- The front of a hand sprayer. The user turns it to change from mist to jet, and takes it off for cleaning.
- Datum: its front face when screwed home; depths run back from there.
- Swirl insert: flat face, 8.9 mm across, at 1.2 mm, with a 1.8 mm swirl chamber in its centre. The cap must lie on it for mist and stand about 1 mm off for jet.
- Outlet stem: a 7 × 1.5 O-ring on a 7 mm nose, between 2.5 and 4.5 mm; an 8.9 mm land to 7.3 mm; then a thread, 11.5 mm over the crests, 9.9 mm core, pitch 2 mm, 2.5 turns from 8.8 mm, its crests 0.4 mm wide and its flanks 60° apart.
- Sprayer body: its front face stands behind the cap, at 15.5 mm.
- The user should feel a stop before it runs off.
- Pass 0.76 ml in about 0.3 s at 3 bar. Hold 4 bar.
- Wet fingers turn it. The shop has no unscrewing cores.
- 100,000 a year.

At 3 bar water leaves at about 24 m/s. Through a 0.6 mm orifice, with an assumed flow coefficient of 0.4, that is 2.8 ml/s, or 0.27 s for the dose. Mist quality is still to be tested.

The cap is moulded in PP, and the core's tip forms the orifice. A smooth 9.4 mm bore squeezes the O-ring by 20%. It seals ahead of the thread, and its friction keeps the setting. At 6.4 mm depth a bead narrows the bore to 9.1 mm. It meets the O-ring after about one turn, and the user feels it. The bead needs only 4% of stretch to come off the core, which is 9.46 mm just ahead of it.

The thread would need 16%, so it is chased afterwards, 11.8 mm at the root and 10.2 mm at the crest, out of an 11.9 mm relief. It overlaps the stem's by 0.65 mm a side, against 28 N at 4 bar.

Twelve raised ribs along the outside give wet fingers a grip.

The model, in CadQuery:

```python
"""Nozzle cap."""

from math import radians, tan
import cadquery as cq

WALL = 1.2
FLANK = tan(radians(30))  # of both threads
RELIEF_OVER = 0.1  # the shop has no unscrewing cores, so inside threads are chased, and end in a relief this much wider
CAP_L, CAP_FRONT_D, CAP_REAR_D = 14.5, 13.4, 14.8
FLUTES, FLUTE_ROWS = 12, ((2, 1.2, 6.7), (6, 2, 7.55), (CAP_L, 2.4, 8.1))  # depth, width, radius of the crest
ORIFICE, DIMPLE = 0.6, 0.25
CAP_ROOT, CAP_CREST, CAP_GROOVE_W = 11.8, 10.2, 0.6
CAP_RELIEF = 7.2, 8.8
SEAL_BORE, STOP_BEAD_D, STOP_BEAD_AT = 9.4, 9.1, 6.4  # the O-ring meets this bead before the cap can run off it
STEM_CREST = 11.5
CAP_PITCH = 2
STEM_CREST_W = 0.4
STEM_THREAD_AT = 8.8
SWIRL_D = 1.8
CAP_GROOVE_Z = STEM_THREAD_AT - (CAP_GROOVE_W - STEM_CREST_W + (CAP_ROOT - STEM_CREST) * FLANK) / 2 + 0.02


def turned(*outline):
    """A solid of revolution from (radius, z) corners."""
    return cq.Workplane("XZ").polyline(outline).close().revolve(360, (0, 0, 0), (0, 1, 0))


def rod(d, start, end):
    """A round bar along z."""
    return cq.Workplane("XY", origin=(0, 0, start)).circle(d / 2).extrude(end - start)


def thread(root_d, crest_d, crest_w, pitch, turns, z):
    """A right-hand ridge with a crowned crest that rises from z, sunk a little into the wall that carries it."""
    crest, way = crest_d / 2, 1 if root_d > crest_d else -1
    flank = [(crest + way * depth, crest_w / 2 + depth * FLANK) for depth in (0.03, abs(root_d - crest_d) / 2 + 0.25)]
    outline = [(r, z - half) for r, half in flank[::-1]] + [(crest, z)] + [(r, z + half) for r, half in flank]
    helix = cq.Wire.makeHelix(pitch, pitch * turns, crest, center=cq.Vector(0, 0, z))
    return cq.Workplane("XZ").polyline(outline).close().sweep(helix, isFrenet=True)


def cap_moulding():
    seal, crest = SEAL_BORE / 2, CAP_CREST / 2
    rows = [
        cq.Wire.makeCircle(d / 2, cq.Vector(top - d / 2, 0, depth), cq.Vector(0, 0, 1))
        for depth, d, top in FLUTE_ROWS
    ]
    flute = cq.Workplane(obj=cq.Solid.makeLoft(rows))
    cap = (
        turned((0, 0), (CAP_FRONT_D / 2, 0), (CAP_REAR_D / 2, CAP_L), (0, CAP_L))
        .faces("<Z").edges().fillet(0.6)
    )
    for i in range(FLUTES):
        cap = cap.union(flute.rotate((0, 0, 0), (0, 0, 1), i * 360 / FLUTES))
    return cap.cut(
        turned((0, 0), (SWIRL_D / 2, 0), (ORIFICE / 2, DIMPLE), (ORIFICE / 2, 0.7), (SWIRL_D / 2, WALL), (seal - 0.02, WALL),
               (seal + 0.03, STOP_BEAD_AT - 0.3), (STOP_BEAD_D / 2, STOP_BEAD_AT), (crest - 0.04, CAP_RELIEF[0]),
               (crest + 0.04, CAP_L), (0, CAP_L))
    )


groove = thread(CAP_CREST, CAP_ROOT, CAP_GROOVE_W, CAP_PITCH, 4, CAP_GROOVE_Z - CAP_PITCH / 4)

result = (
    cap_moulding()
    .cut(rod(CAP_ROOT + RELIEF_OVER, *CAP_RELIEF))
    .cut(groove.rotate((0, 0, 0), (0, 0, 1), -90))
)
```
